A skin electrode in an artificial arm's socket floats in a window and has to follow the muscle as it swells. We need something behind it that keeps it on the skin with roughly 5 to 10 N. The electrode's back is flat, 18 mm wide and 27 mm long, and its lead leaves at one short end. Behind it lies the curved inner wall of the forearm shell, 3.0 mm away on the electrode's centreline and 2.6 mm away 6 mm to either side. That is with the electrode's two arms resting on the socket, which stops it toward the limb; from there it can only move outward. It gets warm and sweaty in there, and we use 600 a year.

The force is small and the gap uneven, so a soft block does better than a metal spring, which would need a seat in both neighbours. I cut it by laser from self-adhesive foam sheet; it sticks to the electrode and needs no other fixing.

The sheet is 4 mm thick. In a gap of 2.6 to 3.0 mm it is squeezed by 25 to 35%, with the electrode on its stops. From there it can only travel outward as the muscle swells, and the foam's force rises with it. It can't follow a muscle that shrinks away from the stops, and while the skin pushes back with less than the foam's force, the arms carry the rest. At 12 x 22 mm and with its corners rounded it covers 261 mm², so 7 N asks for a foam that gives about 27 kPa at that squeeze. The grade has to be chosen for this, for staying below 38 kPa, which is 10 N, as the muscle pushes the electrode outward, and for how little it sets over months.

The block stays 3 mm inside the electrode's long edges and 2.5 mm inside its ends, so it can bulge without catching on the window. The 2 mm corner radii leave no sharp corner to start peeling.

CAD program (build123d, mm):

```python
"""Electrode cushion."""

import math
from build123d import *

CUSHION = (12, 4, 22)  # foam, squeezed by a third, presses the electrode on the skin with about 7 N


def closed(turns):
    """A face from turns (entry, middle, exit), joined by straight lines."""
    edges = []
    for (a, middle, b), following in zip(turns, turns[1:] + turns[:1]):
        if (a - b).length > 1e-6:
            edges.append(Edge.make_three_point_arc(a, middle, b))
        if (following[0] - b).length > 1e-6:
            edges.append(Edge.make_line(b, following[0]))
    return Face(Wire(edges))


def outline(corners):
    """A polygon with filleted corners."""
    points, turns = [Vector(c[0], c[1]) for c in corners], []
    for k, (p, corner) in enumerate(zip(points, corners)):
        r = corner[2] if len(corner) > 2 else 0
        u, v = (points[k - 1] - p).normalized(), (points[(k + 1) % len(points)] - p).normalized()
        half = math.acos(max(u.dot(v), -1)) / 2
        run = r / math.tan(half)
        turns.append((p + u * run, p + (u + v).normalized() * (r / math.sin(half) - r), p + v * run) if run > 1e-3 else (p, p, p))
    return closed(turns)


def panel(a0, a1, b0, b1, r=0):
    return outline([(a0, b0, r), (a1, b0, r), (a1, b1, r), (a0, b1, r)])


def along_z(sketch, z0, z1, mode=Mode.ADD):
    return extrude(Plane.XY.offset(z0) * sketch, amount=z1 - z0, dir=(0, 0, 1), mode=mode)


wide, thick, high = CUSHION
with BuildPart() as part:
    along_z(panel(-wide / 2, wide / 2, -high / 2, high / 2, 2), 0, thick)

result = part.part
```
